A patient's hand, left or right, lies flat on this piece of a wrist trainer. It closes a ribbed tray 227 mm wide. The datum lies on the centre line, 3 mm ahead of the hinge pin. The tray runs to x 199, and its hood ends at x 2. Cups 7 mm below the tray's top face stand at (48, ±62), (108, ±92), (118, ±42) and (178, ±36); the third pair fits closely. Under the palm, from x 47 to 111 and within 35 mm of the centre line, the tray has no ribs, since the ends of a strap are joined there. Elastic loops 25 mm wide and 1 mm thick hold four fingers, 22 mm across at 28.5 mm pitch near x 138, and a thumb at (82, ±80), 26 mm across and turned 35°. A strap comes down at (84, ±45), leaning 17°, and another through tray slots at (16.5, ±42.3), turned 42°. The palm is pressed with 50 N. Sweat and wiping are daily, and 5,000 are made yearly.

Skin, sweat and wiping suit polypropylene, injection moulded in one piece that is symmetrical for either hand. The tray's ribs reach up to its underside, but none stands under the middle of the palm, where the sheet spans 64 mm. Taken as a strip on free ends, the 86 mm of sheet between the leaning strap's slots bear 50 × 64 / 4 = 800 N mm. That makes 800 / (86 × 2² / 6) = 14 MPa, about half of PP's yield of some 30 MPa, and a sag of up to 3.7 mm with a modulus of 1,300 MPa. A plain 2 mm sheet is thus strong enough, but it gives under the palm. The upper edge is rounded by 1 mm.

Every loop and strap passes through slots of its own. The finger slots are only 2.2 mm wide for the 1 mm elastic, because neighbouring slots lie 6.5 mm apart and this leaves about 4 mm of web. The strap that leans gets slots 37 mm long. Eight bosses of 4.6 mm hang 7 mm down into the cups and take 2.2 mm screws from below, so nothing shows on top. The close pair at x 118 locates the board, and the rest may shift as the PP shrinks. The heel is cut off to butt against the hood.

CAD program (build123d, mm):

```python
"""Hand board, in its place on the tray, which is called the carrier here. Heights count from the table, 45 mm under the board's upper face."""

from math import atan2, cos, degrees, radians, sin, tan
from build123d import *

DRAFT = 1
RIB_DRAFT = 0.5
PILOT = 2.3
BOSS = 6
SMALL_PILOT = 1.7
SMALL_BOSS = 4.6
HEEL_X, HEEL_HALF = -8.1, 32.3
FLANK = (50, 84.5, 250)
HAND = [FLANK, (121, 133, 24.5), (127, 62, 26), (192, 60, 22)]
TIP = (201.5, 0, 200)
HEEL_R = 5
EDGE_ANGLE = degrees(atan2(FLANK[1] - HEEL_HALF, FLANK[0] - HEEL_X))
BOARD_Z, BOARD_T, BOARD_INSET = 45, 2, 0.2
CARRIER_H = 6
CARRIER_TOP = BOARD_Z - BOARD_T
CARRIER_Z = CARRIER_TOP - CARRIER_H
MARK, MARK_D = (74, 57), 12
BOARD_SCREWS = [(x, s * y) for x, y in ((48, 62), (108, 92), (118, 42), (178, 36)) for s in (1, -1)]
CUP_DROP, CUP_FLOOR = 2.5, 1.5
SLOT_W = 3
SLOT_L = 29
FINGER_SLOT_W = 2.2
FINGER_PITCH = 28.5
FINGER_SPAN = 22
FINGER_X = (135, 140, 140, 135)
THUMB = (82, 80)
THUMB_ANGLE = 35
THUMB_SPAN = 26
KNUCKLE_HALF = 45
KNUCKLE_SLOT = (84, 37)
WRIST_SLOT_ALONG, WRIST_SLOT_REACH, WRIST_SLOT_L, WRIST_SLOT_W = 25, 9, 31, 2.6
HINGE_X = -3
CHEEK_R = 5
BOARD_HEEL = HINGE_X + CHEEK_R + BOARD_INSET


def polar(centre, r, angle):
    return (centre[0] + r * cos(radians(angle)), centre[1] + r * sin(radians(angle)))


def mirrored(corners):
    return [(x, -y, r) for x, y, r in reversed(corners)]


FINGER_LOOPS = [Pos(x, (1.5 - k) * FINGER_PITCH) for k, x in enumerate(FINGER_X)]
THUMB_LOOPS = [Pos(THUMB[0], s * THUMB[1]) * Rot(0, 0, s * THUMB_ANGLE) for s in (1, -1)]
WRIST_SLOT = polar(polar((HEEL_X, HEEL_HALF), WRIST_SLOT_ALONG, EDGE_ANGLE), WRIST_SLOT_REACH, EDGE_ANGLE - 90)
WRIST_SLOTS = [Pos(WRIST_SLOT[0], s * WRIST_SLOT[1]) * Rot(0, 0, s * EDGE_ANGLE) for s in (1, -1)]


def discs(z, d, places=((0, 0),)):
    with BuildSketch(Plane.XY.offset(z)) as sketch:
        with Locations(*places):
            Circle(d / 2)
    return sketch.sketch


def slots(z, length, width, places):
    with BuildSketch(Plane.XY.offset(z)) as sketch:
        with Locations(*places):
            SlotOverall(length, width)
    return sketch.sketch


def outline(plane, corners, inset=0):
    """A closed outline through corners (u, v) or (u, v, radius)."""
    with BuildSketch(plane) as sketch:
        Polygon(*[c[:2] for c in corners], align=None)
        for u, v, r in (c for c in corners if len(c) > 2):
            fillet(sketch.vertices().sort_by_distance((u, v, 0))[0], r)
        if inset:
            offset(amount=-inset)
    return sketch.sketch


def hand_outline(z, inset=0):
    left = [(HEEL_X, HEEL_HALF, HEEL_R), *HAND]
    return outline(Plane.XY.offset(z), [*left, TIP, *mirrored(left)][::-1], inset)


def bosses(places, root_z, tip_z, d=BOSS, pilot=PILOT, depth=9):
    """Drafted screw bosses with a pilot hole and its lead-in."""
    way = 1 if tip_z > root_z else -1
    extrude(discs(tip_z, d, places), amount=root_z - tip_z, taper=-RIB_DRAFT)
    extrude(discs(tip_z, pilot + 0.05, places), amount=-way * depth, taper=RIB_DRAFT, mode=Mode.SUBTRACT)
    extrude(discs(tip_z, pilot + 0.6, places), amount=-way * 0.4, taper=40, mode=Mode.SUBTRACT)


with BuildPart() as board:
    extrude(hand_outline(BOARD_Z, BOARD_INSET), amount=-BOARD_T, taper=-DRAFT)
    fillet(board.edges().group_by(Axis.Z)[-1], 1)
    split(bisect_by=Plane((BOARD_HEEL, 0, BOARD_Z), z_dir=(1, 0, -tan(radians(DRAFT)))))  # it butts against the carrier's hood
    for places, span, width in ((FINGER_LOOPS, FINGER_SPAN, FINGER_SLOT_W), (THUMB_LOOPS, THUMB_SPAN, SLOT_W)):
        extrude(slots(CARRIER_TOP, SLOT_L, width, [at * Pos(0, s * span / 2) for at in places for s in (1, -1)]), amount=BOARD_T, taper=-2, mode=Mode.SUBTRACT)
    extrude(slots(CARRIER_TOP, WRIST_SLOT_L, WRIST_SLOT_W, WRIST_SLOTS), amount=BOARD_T, taper=-2, mode=Mode.SUBTRACT)
    extrude(slots(CARRIER_TOP, KNUCKLE_SLOT[1], SLOT_W + 0.5, [(KNUCKLE_SLOT[0], s * KNUCKLE_HALF) for s in (1, -1)]), amount=BOARD_T, taper=-2, mode=Mode.SUBTRACT)
    extrude(discs(BOARD_Z, MARK_D, [MARK, (MARK[0], -MARK[1])]), amount=-0.2, mode=Mode.SUBTRACT)
    bosses(BOARD_SCREWS, CARRIER_TOP, CARRIER_Z - CUP_DROP + CUP_FLOOR, SMALL_BOSS, SMALL_PILOT, 6.5)

result = board.part
```
